Design a small carrier for a pump-control board, hung beneath the rear of a drone's accessory rails. We build 500 craft a year, with one each.

Datum: midway between the rails, on the line of the two hangers that hold the carrier; +y is rearward. The hangers' flat feet face down, 12.5 mm below the rails' axes, with pilots for 2.2 mm tapping screws at x = ±22 and ±38, y = 0. The feet are 5 mm long in y.

The board's hood stands on top. It is 36 x 38 mm, centred at (0, -7), and takes 2.2 mm tapping screws from below at (20, -20) and (-20, 8.5).

Forward, other hangers begin at y = -37; the rails end at y = 32. A bottle lies about 19 mm below the hangers' feet. Board, hood and plugs weigh under 40 g, so about 1 N in a hard climb. We'd like places for cable ties under the rails, which are 10 mm tubes at x = ±30. Spray mist is normal.

One newton asks for almost no strength, so this is a flat plate. Phenolic laminate, 1.6 mm thick, insulates under the board and matches the short tapping screws. It is routed from sheet, with no bends and no mould.

The plate is 86 x 40 mm with 5 mm corners. It is centred under the hood, so it runs from y = -27 to y = 13 and stays 10 mm clear of the hangers in front. In width it reaches 5 mm past the outer screws.

Six holes of 2.4 mm let the tapping screws pass freely: four into the hangers and two into the hood. All are driven from below, so the shelf can be built up on the bench and then slid onto the rails.

Two slots, 14 x 5 mm, lie under the rails at y = -15. A tie can go round a 10 mm rail and pass down both its sides through one slot.

The model, in FreeCAD:

```python
"""Shelf. The origin is the middle of its underside, 7 mm forward of the hangers' line; +y is rearward, +z up.
SHELF_Y and SHELF_HANGER_Y alone count from the craft's centre."""

import FreeCAD as App
import Part
from FreeCAD import Vector

PLATE_T = 1.6
TAPPING_HOLE = 2.4
RAIL_X = 30
HANGER_SCREWS = 16
SHELF, SHELF_Y, SHELF_HANGER_Y = (86, 40), 81, 88
HOOD_EARS = ((20, -13), (-20, 15.5))
SHELF_HOLES = [(side * RAIL_X + i * HANGER_SCREWS / 2, SHELF_HANGER_Y - SHELF_Y) for side in (1, -1) for i in (1, -1)]


def slot(x, y, length, width):
    r = width / 2
    c = length / 2 - r
    edges = [
        Part.LineSegment(Vector(x - c, y - r, 0), Vector(x + c, y - r, 0)).toShape(),
        Part.Arc(Vector(x + c, y - r, 0), Vector(x + c + r, y, 0), Vector(x + c, y + r, 0)).toShape(),
        Part.LineSegment(Vector(x + c, y + r, 0), Vector(x - c, y + r, 0)).toShape(),
        Part.Arc(Vector(x - c, y + r, 0), Vector(x - c - r, y, 0), Vector(x - c, y - r, 0)).toShape(),
    ]
    return Part.Face(Part.Wire(edges)).extrude(Vector(0, 0, PLATE_T))


shelf = Part.makeBox(*SHELF, PLATE_T, Vector(-SHELF[0] / 2, -SHELF[1] / 2, 0))
shelf = shelf.makeFillet(5, [e for e in shelf.Edges if e.BoundBox.ZLength > PLATE_T / 2])

cuts = [slot(side * RAIL_X, -8, 14, 5) for side in (1, -1)]  # slots for ties
cuts += [Part.makeCylinder(TAPPING_HOLE / 2, PLATE_T, Vector(x, y, 0)) for x, y in (*SHELF_HOLES, *HOOD_EARS)]
shelf = shelf.cut(cuts)

result = shelf
Part.show(result)
```
